Design the piece that holds a stack of bearing rings on the end of a robot's pivot axle.

1. The axle is 59.98 mm in diameter. Its end has an M12 thread, 26 mm deep, and lies 0.5 mm below the last ring's face.
2. At one pivot that last ring is a bearing's inner ring, with a face from 60 to about 75 mm. At the other it is a bush, with a face from 60 to 70 mm. One design serves both.
3. The stack must be clamped with about 50 kN, which holds the bearings' inner rings tight against the spacers between them. These are ground to the length that sets the preload.
4. A cap closes the bore at the first pivot. It leaves 15 mm above the ring's face, in a bore of 94 mm.
5. It comes off when bearings are changed. Yearly need: 600.

The thread suggests a round plate and one M12 screw. A plate 74 mm across covers the bush's face fully and the bearing ring's almost to its edge. As the axle ends 0.5 mm lower, the plate presses on the stack alone.

Only 15 mm is free under the cap, so the screw is countersunk and ends flush in a plate 12 mm thick.

The plate bends between the screw's head and the ring, about 23 mm further out. Across its diameter that is 50,000 × 23 / π = 366,000 N mm. The section beside the 26.9 mm countersink resists with 47 × 12² / 6 = 1,130 mm³, so the stress is about 325 MPa. That would bring plain C45 near yield; tempered 42CrMo4 yields only at about twice that stress.

It is turned from bar, with a 1 mm chamfer on the outer edge.

The model, in build123d:

```python
"""Axle end plate."""

from build123d import *

LEAD = 1  # chamfer on the outer edge
CLEAR = {3: 3.4, 4: 4.5, 5: 5.5, 6: 6.6, 8: 9, 10: 11, 12: 13.5, 16: 17.5, 20: 22}
ORIGIN = [(0, 0)]


def spun(profile):
    """A solid turned about z from its half section, points (diameter, z)."""
    return Solid.revolve(Face(Wire.make_polygon([(d / 2, 0, z) for d, z in profile])), 360, Axis.Z)


def put(shape, spots=ORIGIN, on=Plane.XY, mode=Mode.ADD):
    """Adds a shape to the piece in hand at each spot of a plane."""
    add([on.location * Pos(*spot) * shape for spot in spots], mode=mode)


def sink(profile, spots, on):
    """Cuts holes into a face, whose normal points out of the metal; the profile is points (diameter, depth)."""
    put(spun([(0, -profile[0][1]), *[(d, -depth) for d, depth in profile], (0, -profile[-1][1])]), spots, on, Mode.SUBTRACT)


def top(z):
    return Plane.XY.offset(z)


END_SCREW = 12
END_SCREW_HEAD = 26.9
AXLE_PLATE = (74, 12)


def make_end_plate(d, thickness):
    """Its screw clamps the whole stack, with the spacers that set the bearings' preload, against the axle's shoulder. z = 0 lies on the last ring's face."""
    with BuildPart() as plate:
        add(spun([(0, 0), (d, 0), (d, thickness - LEAD), (d - 2 * LEAD, thickness), (0, thickness)]))
        sink([(END_SCREW_HEAD, 0), (CLEAR[END_SCREW], (END_SCREW_HEAD - CLEAR[END_SCREW]) / 2), (CLEAR[END_SCREW], thickness)], ORIGIN, top(thickness))
    return plate.part


result = make_end_plate(*AXLE_PLATE)
```
